Insulating body of a single-pole rail terminal block; 1,000,000 a year. Datum: x = 0 at the rail's centre, y = 0 on one broad side, z = 6.6 on the rail's top. All in mm.

- Rail: 35 wide, lips 1 or 1.5. Push on straight, lever off with a screwdriver.
- Copper bar: 38 x 2.5, centred at x = 0, y = 5.3, underside z = 32.8. Its middle is 7.8 wide; an ear 10 long reaches y = 10.7. Its ends are 6.8 wide, with a keel down to z = 32.4. Each tip has a nib, 1 wide and 0.9 high, at y = 2.4. Wire pull: 100 N.
- Two steel clamps round the bar at x = ±12.4, reaching 5 inward and 5.8 outward from there, 10.2 wide, moving between z = 19 and 45.6. Their floor is a V with a 3.4 flat, at z = 25.1 when open. They go on the bar first.
- M5 screws above them: neck 4.3 at z = 46.1 to 48.3, head 6.1 up to z = 51.6. They must stay captive.
- Wires from both ends, gauge 6.9.
- Jumper shaft over the bar's middle, 9 square.
- 1000 V, V-0; neighbours or an end plate may cover a side.
- At most 70 long, 14 wide, 70 high.

Bar and clamps arrive as one group, so one broad side stays open and they are pressed in sideways. The next block's back closes it; the last block in a row needs an end plate, or its live metal lies bare. That also lets the part be injection moulded in one piece, drawn across the width, with slides only for the screw towers and wire entries.

PA6 V-0 without glass is chosen because the feet and fingers must bend. Most walls are 1 to 1.2 mm, and lumps are cored from both sides.

A notch in the step behind the bar holds its ear: 100 N over 1.5 x 2.5 mm is 27 MPa. A finger snaps over each nib. Each tower narrows to 4.55 mm at its foot, so the 5 mm thread is forced through once and the 4.3 mm neck then turns freely.

Both feet are sprung frames, so the block goes on straight. Their catches reach 1.2 mm behind the lips when free, and each has a hook for the screwdriver. A row of cells between the clamps and the rail keeps live metal away from it.

The model, in CadQuery:

```python
"""Housing."""

from math import cos, radians, tan
import cadquery as cq

LENGTH, WIDTH, HEIGHT = 60, 11.9, 62.5
END_X, BASE_Z, LEDGE_Z, SHOULDER_Z, RIM_Z = 28.2, 11.7, 12.8, 52.9, 53.3
DRAFT, WALL, RIB, CORNER_R, PIP_D = 0.5, 1.2, 1, 0.3, 1.5
SCREW_X, AXIS_Y = 12.4, 5.3
TOWER_D, TOWER_Z, BORE_D, CHEEK_Z, HOOD_Z = 8.4, 46.3, 6.8, 52, 48.6
NARROW_D, NARROW_LAND, NARROW_H = 4.55, 0.5, 2  # the screw's thread snaps through this narrowing, which then holds its neck
LIP_X, LIP_W, LIP_Z, GROOVE_X, CHANNEL_X = 6.9, 2.5, 57, 8.3, 5.3
FLOOR_Z, STEP_Z, RIB_X, CELL_X, CELL_Y, CELL_Z = 18.1, 31.5, 4.5, 15.2, 5.3, 7.9
PEG_X, PEG_LOW, PEG_HIGH, PEG_D, BOSS_D, TIE_Z = 23.2, 15.5, 46.9, 2, 4.1, 47
NOTCH_AT, NOTCH_PITCH, NOTCHES, NOTCH_W, NOTCH_H, NOTCH_MOUTH, NOTCH_DEPTH = (21.8, 56.2), 3.1, 4, 2.1, 1.2, 1.6, 5.5
PAD_Z, PAD_D, PAD_Y, GATE_Z, DOME_R, DOME_H = 19.8, 5.6, 7.5, 12.6, 2.3, 0.5
WELL_D, WELL_DEPTH = 3.2, 0.3  # sinks the gate's scar below the back
FINGER_X, FINGER_W, FINGER_H, FINGER_Y, BARB = 17.8, 1.3, 2.2, 0.2, 0.8
MOUTH_LOW, MOUTH_HIGH, MOUTH_WALL, THROAT_X = 14, 45.3, 0.8, 18.6
RELIEF_X, RELIEF_Z = 20, 34.2  # leaves room for the mould's steel beside the finger
FUNNEL_X, THROAT_Z, THROAT_W = 21.8, 25.2, 7.15  # passes gauges A7 and B7 of IEC 60947-1, stops the IEC 60529 finger
RAIL_X, RAIL_Z, RAIL_SLOT, CATCH = 17.6, 6.6, 1.5, 1.3  # IEC 60715 rails TH 35-7.5 and TH 35-15, lips 1 and 1.5
WEDGE, WEDGE_H = 0.55, 1.1  # at each catch's root: the rail's edge spreads the legs by 0.2 (lip 1) or about 0.45 (lip 1.5), and they grip it
FOOT_Y = 3
POST_X = 20.1
BACK_Y, WEB_Y, CATCH_Z, LEDGE_X = WIDTH - WALL, AXIS_Y - RIB / 2, RAIL_Z - RAIL_SLOT, END_X - LENGTH
BAR_T = 2.5
BAR_TOP = 35.3
MIDDLE_W = 7.8
TONGUE_W = 6.8
KEEL_H = 0.4
EAR_L = 10  # widens the bar beside its hole and keys it lengthwise in the housing
NIB_W = 1  # stands on each tip, in the notch of its finger
SEAT_PLAY = 0.08  # at the open side; the draft closes the seat on the bar's back edge
BAR_Z = BAR_TOP - BAR_T
SEAT_Y = AXIS_Y + MIDDLE_W / 2
FLOOR_W = 3.4
BODY = [(14.4, CELL_Z - RIB, 0), (14.7, RAIL_Z, 0), (CELL_X + RIB, RAIL_Z), (CELL_X + RIB, BASE_Z), (END_X, BASE_Z, 0),
        (END_X, RIM_Z), (27.5, RIM_Z), (27.2, 52.7, 0), (18.2, 61.7, 0), (18.7, 62, 0.2), (18.7, HEIGHT, 0.2),
        (LIP_X, HEIGHT, 0.6), (LIP_X, LIP_Z, 0), (GROOVE_X, LIP_Z, 0), (GROOVE_X, SHOULDER_Z, 0)]
CLAMP_ROOM = [(RIB_X, FLOOR_Z), (RIB_X, BAR_Z - SEAT_PLAY, 0), (RIB_X + RIB, BAR_Z - SEAT_PLAY, 0), (RIB_X + RIB, FLOOR_Z),
              (18, FLOOR_Z), (21.2, 21.7), (THROAT_X, 24.6), (THROAT_X, STEP_Z, 0), (RELIEF_X, STEP_Z, 0), (RELIEF_X, RELIEF_Z, 0),
              (22.1, 38), (16.4, HOOD_Z), (8.7, HOOD_Z), (LIP_X, 45.8), (LIP_X, BAR_TOP + SEAT_PLAY, 0),
              (CHANNEL_X, BAR_TOP + SEAT_PLAY, 0), (CHANNEL_X, 51.5), (6.4, RIM_Z, 0)]
TOWER_POCKET = [(END_X - RIB, TIE_Z + RIB / 2), (END_X - RIB, 49), (14.7, HEIGHT - RIB), (LIP_X + RIB, HEIGHT - RIB),
                (LIP_X + RIB, LIP_Z + RIB), (10.3, LIP_Z + RIB, 1), (10.3, 56.4, 0.8), (LIP_X + LIP_W, 55.8),
                (LIP_X + LIP_W, SHOULDER_Z - RIB, 0), (6.8, SHOULDER_Z - RIB), (CHANNEL_X + RIB, 51.1)]
HOOD = [(CHANNEL_X + RIB, 46.4, 0.25), (8.3, HOOD_Z + RIB), (16.8, HOOD_Z + RIB), (18, TIE_Z + RIB / 2)]
UPPER_POCKET = [(18.5, TIE_Z - RIB / 2), (22.5, 39.2, 0.5), (27.4, TIE_Z - RIB / 2, 0.2)]
UPPER_PIPS = [(PEG_X, PEG_HIGH, BOSS_D), (19.7, TIE_Z, PIP_D), (26.1, TIE_Z, PIP_D)]
LOWER_POCKET = [(CELL_X + RIB, LEDGE_Z), (26.2, LEDGE_Z), (26.2, 15.6, 0.45), (24, 15.6, 0), (PEG_X, 17.4, 0), (24.2, 17.8),
                (21.8, 20.8), (18.4, FLOOR_Z - RIB), (16.9, FLOOR_Z - RIB), (CELL_X + RIB, 16.3)]
LOWER_PIPS = [(PEG_X, PEG_LOW, BOSS_D), (21, 14.4, PIP_D)]
THROAT_POCKET = [(THROAT_X + RIB, 25), (22.8, 21.6), (22.8, 37), (RELIEF_X + RIB, 33.8), (RELIEF_X + RIB, STEP_Z - RIB),
                 (THROAT_X + RIB, STEP_Z - RIB)]
LEFT_LEDGE = [(RIB - END_X, BASE_Z, 0), (RIB - END_X, LEDGE_Z, 0), (LEDGE_X, LEDGE_Z, 0.75), (LEDGE_X, 11.2, 0.75),
              (LEDGE_X + 1.2, 11.2), (LEDGE_X + 1.6, BASE_Z)]
RIGHT_BEAD = [(26.4, 12, 0), (27, 11.1), (END_X, 11.1, 0.6), (END_X, 12, 0)]
RIGHT_GROOVE = [(28.5, 11.9, 0), (28.5, 13.7, 0), (27.5, 12.7)]
ROOT_Z, LEG_R = BASE_Z - 0.05, 0.7
CATCH_RAMP = [(16.9, LEDGE_Z - RIB / 2, 0), (16.9, BASE_Z + 0.1, 0), (17.8, ROOT_Z, LEG_R), (17.8, 9, 5), (RAIL_X, CATCH_Z + WEDGE_H, 2),
              (RAIL_X - WEDGE, CATCH_Z, 0.2), (RAIL_X - CATCH, CATCH_Z, 0.2), (16.6, 2.6, 5), (18.3, -0.1, 1)]
INNER_LEG = [(POST_X, 5.4, 0.5), (POST_X, ROOT_Z), (18.9, ROOT_Z, LEG_R), (18.5, 9, 5), (18.25, 4.7, LEG_R)]
TOE = [(18.6, 0.75), (17.7, 2.4, 2), (17.4, 4)]
RIGHT_HOOK = [(27, 1.9, 0.8), (27.6, 3.5, 1), (27.6, 4.8, 0.6), (26.3, 4.8), (26.1, 3.4), (24.1, 3.7, 0.5),
              (25.75, ROOT_Z, LEG_R), (26.5, BASE_Z + 0.2, 0), (26.5, LEDGE_Z - RIB / 2, 0)]
RIGHT_WINDOW = [(23.3, 3.8, 0.5), (25, ROOT_Z, 0.5), (POST_X + RIB, ROOT_Z), (POST_X + RIB, 7.6), (22.7, 7.3), (22.2, 5.1, 0.5)]
RIGHT_HEEL, RIGHT_PIPS = [(23.7, 2.9), (23.7, 2.1)], [(20.7, 3.6, PIP_D), (20.1, 1, PIP_D)]
HOOK_CHEEK = [(25.4, 3, 0), (27.2, 3, 0), (27.5, 5.2, 0.7), (25.7, 5.2)]
LEFT_HOOK = [(28.5, 1.8), (29.4, 3.8, 1), (31.3, 4, 0.6), (31.3, 5.4, 0.6), (28.9, 5, 1.5), (28.1, 3.3), (26.3, 3.5, 0.5),
             (26.9, 6.5, 5), (28.5, LEDGE_Z - RIB / 2, 0)]
LEFT_WINDOW = [(25.4, 3.5, 0.5), (26.1, 6.5, 5), (27.3, 10.8, 0.5), (25.3, 10.8), (24, 7.7, 5), (22.4, 5.1, 0.5)]
LEFT_LOOP, LOOP_PIP = [(24.3, 11.3), (POST_X + RIB, 11.3), (POST_X + RIB, 6.6), (22.1, 6.6), (23.3, 8.7, 5)], (21, 7.6, PIP_D)
LEFT_HEEL, LEFT_PIPS = [(25.4, 2.6, 0.2)], [(21.7, 3.4, PIP_D), (19.9, 1, PIP_D)]
LEAN = tan(radians(DRAFT))


def flipped(points):
    return [(-x, *rest) for x, *rest in reversed(points)]


def both(points):
    return points + flipped(points)


def outline(points, y, inset=0):
    """A polygon of (x, z) or (x, z, radius) with rounded corners, at y, its sides moved inward by inset."""
    corners = [cq.Vector(x, y, z) for x, z, *_ in points]
    sides = list(zip(corners, corners[1:] + corners[:1]))
    ways = [(b - a).normalized() for a, b in sides]
    area = sum(a.x * b.z - b.x * a.z for a, b in sides)
    arcs = []
    for corner, before, after, (_, _, *radius) in zip(corners, ways[-1:] + ways[:-1], ways, points):
        convex = (before.x * after.z - before.z * after.x) * area > 0
        shift = inset if convex else -inset
        half = before.getAngle(after) / 2
        inner = (after - before).normalized()
        tip = corner + inner * (shift / cos(half))
        r = radius[0] if radius else CORNER_R
        if r:
            r -= shift
        reach = r * tan(half)
        arcs.append((tip - before * reach, tip + inner * (r / cos(half) - r), tip + after * reach))
    edges = []
    for (start, middle, end), following in zip(arcs, arcs[1:] + arcs[:1]):
        if start != end:
            edges.append(cq.Edge.makeThreePointArc(start, middle, end))
        edges.append(cq.Edge.makeLine(end, following[0]))
    return cq.Wire.assembleEdges(edges)


def disc(x, z, d, y0, y1, lean=LEAN):
    """A round pin from y0 to y1, narrowing by the mould's draft."""
    length = abs(y1 - y0)
    cone = cq.Solid.makeCone(d / 2, d / 2 - length * lean, length, cq.Vector(x, y0, z), cq.Vector(0, y1 - y0, 0))
    return cq.Workplane(obj=cone)


def drafted(points, y0, y1, pips=(), lean=LEAN):
    """Extrudes a side-view outline, less round pips (x, z, d), from y0 to y1, narrowing by the mould's draft."""
    ends = [outline(points, y0), outline(points, y1, abs(y1 - y0) * lean)]
    prism = cq.Workplane(obj=cq.Solid.makeLoft(ends, True))
    for x, z, d in pips:
        prism = prism.cut(disc(x, z, d, y0, y1, -lean))
    return prism


def web_pockets(y0, y1, hood):
    """The pockets round one tower and its two peg bosses, from one broad side down to the web."""
    pockets = (
        drafted(TOWER_POCKET + hood, y0, y1, UPPER_PIPS)
        .union(drafted(UPPER_POCKET, y0, y1, UPPER_PIPS))
        .union(drafted(LOWER_POCKET, y0, y1, LOWER_PIPS))
    )
    for z in (PEG_LOW, PEG_HIGH):
        pockets = pockets.union(disc(PEG_X, z, PEG_D, y0, y0 + (y1 - y0) * 0.4))
        pockets = pockets.union(disc(PEG_X, z, PEG_D - 0.3, y0, y1))
    tower = cq.Workplane("XY", origin=(SCREW_X, AXIS_Y, TOWER_Z)).circle(TOWER_D / 2).extrude(HEIGHT)
    # flat cheek of the tower, and the wall between the lips
    corner = cq.Workplane("XY", origin=(LIP_X, RIB, CHEEK_Z))
    cheek = corner.box(SCREW_X - LIP_X, AXIS_Y - RIB, 10, centered=False)
    wall = corner.box(LIP_W, BACK_Y - RIB, 10, centered=False, combine=False)
    return pockets.cut(tower).cut(cheek).cut(wall)


def front_pockets():
    """Web pockets, marker notches and outer cells, open to the front."""
    slope = cq.Plane((NOTCH_AT[0], 0, NOTCH_AT[1]), (1, 0, -1), (0, 1, 0))
    slots = (
        cq.Workplane(slope)
        .rarray(NOTCH_PITCH, 1, NOTCHES, 1)
        .slot2D(NOTCH_W, NOTCH_H)
        .extrude(NOTCH_DEPTH, taper=DRAFT)
    )
    mouths = (
        cq.Workplane(slope)
        .center(0, -1)
        .rarray(NOTCH_PITCH, 1, NOTCHES, 1)
        .rect(NOTCH_MOUTH, 2)
        .extrude(NOTCH_DEPTH, taper=DRAFT)
    )
    return (
        web_pockets(0, WEB_Y, HOOD)
        .union(slots.union(mouths))
        .union(cell(RIB_X + RIB, CELL_X, 0, CELL_Y))
        .mirror("YZ", union=True)
    )


def back_pockets():
    """Coring of the back, which keeps the walls even."""
    return (
        web_pockets(WIDTH, WEB_Y + RIB, [(CHANNEL_X + RIB, TIE_Z + RIB / 2)])
        .union(drafted(THROAT_POCKET, WIDTH, SEAT_Y + WALL))
        .union(cell(RIB_X + RIB, CELL_X, WIDTH, CELL_Y + WALL))
        .mirror("YZ", union=True)
        .union(disc(0, PAD_Z, PAD_D - 2 * WALL, WIDTH, PAD_Y + WALL))
        .union(disc(0, GATE_Z, WELL_D, WIDTH, WIDTH - WELL_DEPTH))
    )


def cell(x0, x1, y0, y1):
    """One of the square cells that keep live metal away from the rail, from its mouth at y0 to its floor at y1."""
    z0, z1, c, r = CELL_Z, FLOOR_Z - RIB, 0.7, 0.8
    square = [(x0 + c, z0, r), (x1 - c, z0, r), (x1, z0 + c, r), (x1, z1 - c, r),
              (x1 - c, z1, r), (x0 + c, z1, r), (x0, z1 - c, r), (x0, z0 + c, r)]
    return drafted(square, y0, y1).faces(">Y" if y1 > y0 else "<Y").edges().fillet(0.5)


def clamp_room():
    """Both yoke pockets, the bar's seat, the jumper channel and the cell under it."""
    room = drafted(both(CLAMP_ROOM), 0, BACK_Y, both([(RIB_X + 0.1, 22.5, PIP_D)]))
    # lower ends of the towers and their webs
    centres = [(SCREW_X, 0), (-SCREW_X, 0)]
    towers = cq.Workplane("XY", origin=(0, AXIS_Y, TOWER_Z)).pushPoints(centres).circle(TOWER_D / 2).extrude(4)
    webs = cq.Workplane("XY", origin=(0, WEB_Y, TOWER_Z)).pushPoints(centres).box(12, WIDTH, 4, centered=(True, False, False))
    room = room.cut(towers).cut(webs)
    # step behind the bar, notched for its ear, and round pad under it
    ear, top = EAR_L / 2 + SEAT_PLAY, BAR_TOP + 0.2
    step = [(LIP_X + 0.2, STEP_Z, 0), (LIP_X + 0.2, top, 0), (ear, top, 0), (ear, BAR_Z - SEAT_PLAY, 0)]
    room = room.cut(drafted(both(step), WIDTH, SEAT_Y)).cut(disc(0, PAD_Z, PAD_D, WIDTH, PAD_Y))
    # lead-ins for the bar's middle and tips
    middle = (
        cq.Workplane("YZ")
        .polyline([(0, 29.8), (SEAT_Y - MIDDLE_W, BAR_Z), (SEAT_Y - MIDDLE_W, BAR_TOP), (0.2, 36.5), (0.2, 38.3), (0, 38.3)])
        .close()
        .extrude(LIP_X + 0.2, both=True)
    )
    tips = cq.Workplane("XY", origin=(0, 0, 30.7)).polyline(both([(20.6, 0), (18.4, 0.8)])).close().extrude(5.8)
    return room.union(middle).union(tips)


def funnel():
    """The right wire entry. Its throat has the open clamp's outline: the yoke's V below, the bar's keel above."""
    vee, roof = (THROAT_W - FLOOR_W) / 2, BAR_Z - KEEL_H - SEAT_PLAY
    ease = (FUNNEL_X - FINGER_X) * LEAN
    sections = [(END_X, WIDTH / 2, WIDTH - 2 * MOUTH_WALL, MOUTH_LOW, MOUTH_HIGH, CORNER_R),
                (FUNNEL_X, AXIS_Y, THROAT_W + 2 * ease, THROAT_Z - ease, roof + ease, vee),
                (FINGER_X, AXIS_Y, THROAT_W, THROAT_Z, roof, vee)]
    wires = []
    for x, y, width, low, high, corner in sections:
        y0, y1 = y - width / 2, y + width / 2
        points = [(y0 + corner, low), (y1 - corner, low), (y1, low + corner), (y1, high), (y0, high), (y0, low + corner)]
        wires.append(cq.Wire.makePolygon([cq.Vector(x, *p) for p in points], close=True))
    entry = cq.Workplane(obj=cq.Solid.makeLoft(wires, True))
    # a slit in the roof, narrower than the thinnest wire, runs on through the finger as the notch for the bar's nib
    slit = (
        cq.Workplane("YZ", origin=(FINGER_X, AXIS_Y - (TONGUE_W - NIB_W) / 2, BAR_TOP - BAR_T))
        .rect(NIB_W + 2 * SEAT_PLAY, 2 * BAR_T)
        .extrude(PEG_X + RIB - FINGER_X, taper=-DRAFT)
    )
    return entry.union(slit)


def tower_bores():
    """The screw bores, each narrowed at its foot, and the gaps between the channel's lips."""
    land, cone = TOWER_Z + NARROW_LAND, TOWER_Z + NARROW_H
    bore = (
        cq.Workplane("XZ", origin=(SCREW_X, AXIS_Y, 0))
        .polyline([(0, TOWER_Z), (NARROW_D / 2, TOWER_Z), (NARROW_D / 2 + NARROW_LAND * LEAN, land),
                   (BORE_D / 2 - (HEIGHT - cone) * LEAN, cone), (BORE_D / 2, HEIGHT), (0, HEIGHT)])
        .close()
        .revolve(360, (0, 0, 0), (0, 1, 0))
    )
    gap = (
        cq.Workplane(cq.Plane((GROOVE_X - 0.1, WIDTH / 2, HEIGHT), (1, 0, 0), (0, 0, -1)))
        .center(-1, 0)
        .rect(2, WIDTH - 2 * LIP_W)
        .extrude(HEIGHT - LIP_Z + 0.2, taper=DRAFT)
    )
    return bore.union(gap).mirror("YZ", union=True)


def finger():
    """A sprung finger that snaps over the nib on the bar's tip."""
    x0, x1, z0, z1 = FINGER_X, FINGER_X + FINGER_W, BAR_TOP - BARB, BAR_TOP + FINGER_H
    arm = drafted([(x0, z0, 0), (x1, z0, 0), (x1, z1, 0), (x0, z1, 0)], BACK_Y, FINGER_Y)
    # both chamfers of the tip, 1.2 long, drawn on to twice their length
    drop = (BACK_Y - FINGER_Y) * LEAN
    low, high, run = z0 + drop, z1 - drop, 2 * 1.2
    spread = BARB + run * LEAN
    tip = (
        cq.Workplane("YZ", origin=(x0 - 1, 0, 0))
        .polyline([(FINGER_Y, low + BARB), (FINGER_Y + run, low - spread), (WIDTH, low - spread),
                   (WIDTH, high + spread), (FINGER_Y + run, high + spread), (FINGER_Y, high - BARB)])
        .close()
        .extrude(FINGER_W + 2)
    )
    return arm.intersect(tip)


def feet():
    """Two frames on thin legs, each with a ramp, a catch, an overtravel stop and a hook for a screwdriver."""
    right = [(CATCH_RAMP + RIGHT_HOOK, []), (INNER_LEG + RIGHT_WINDOW, []), (TOE + RIGHT_HEEL, RIGHT_PIPS)]
    left = [(CATCH_RAMP + LEFT_HOOK, []), (INNER_LEG + LEFT_WINDOW, []), (TOE + LEFT_HEEL, LEFT_PIPS), (LEFT_LOOP, [LOOP_PIP])]
    left = [(flipped(points), flipped(pips)) for points, pips in left]
    frames = []
    for (frame, _), *windows in (right, left):
        foot = drafted(frame, WIDTH, FOOT_Y)
        for window, pips in windows:
            foot = foot.cut(drafted(window, FOOT_Y, WIDTH, pips))
        frames.append(foot)
    # cheek that keeps the blade in the right hook
    return frames[0].union(frames[1]).union(drafted(HOOK_CHEEK, WIDTH, WIDTH - RIB))


housing = (
    drafted(both(BODY), WIDTH, 0)
    .union(drafted(LEFT_LEDGE, WIDTH, 0))
    .union(drafted(RIGHT_BEAD, WIDTH, 0))
    .cut(drafted(RIGHT_GROOVE, WIDTH, 0, lean=-LEAN))
)
for room in (clamp_room(), front_pockets(), back_pockets(), cell(-RIB_X, RIB_X, 0, BACK_Y), tower_bores()):
    housing = housing.cut(room)

# dome opposite the gate
ball_r = (DOME_R**2 + DOME_H**2) / (2 * DOME_H)
half_r = DOME_R / 2
dome = (
    cq.Workplane("XY", origin=(0, 0, GATE_Z))
    .moveTo(0, BACK_Y - DOME_H)
    .threePointArc((half_r, BACK_Y - DOME_H + ball_r - (ball_r**2 - half_r**2) ** 0.5), (DOME_R, BACK_Y))
    .lineTo(0, BACK_Y)
    .close()
    .revolve(360, (0, 0, 0), (0, 1, 0))
)
arm, entry = finger(), funnel()
housing = (
    housing.union(dome)
    .union(feet())
    .union(arm)
    .union(arm.mirror("YZ"))
    .cut(entry)
    .cut(entry.mirror("YZ"))
)

result = housing
```
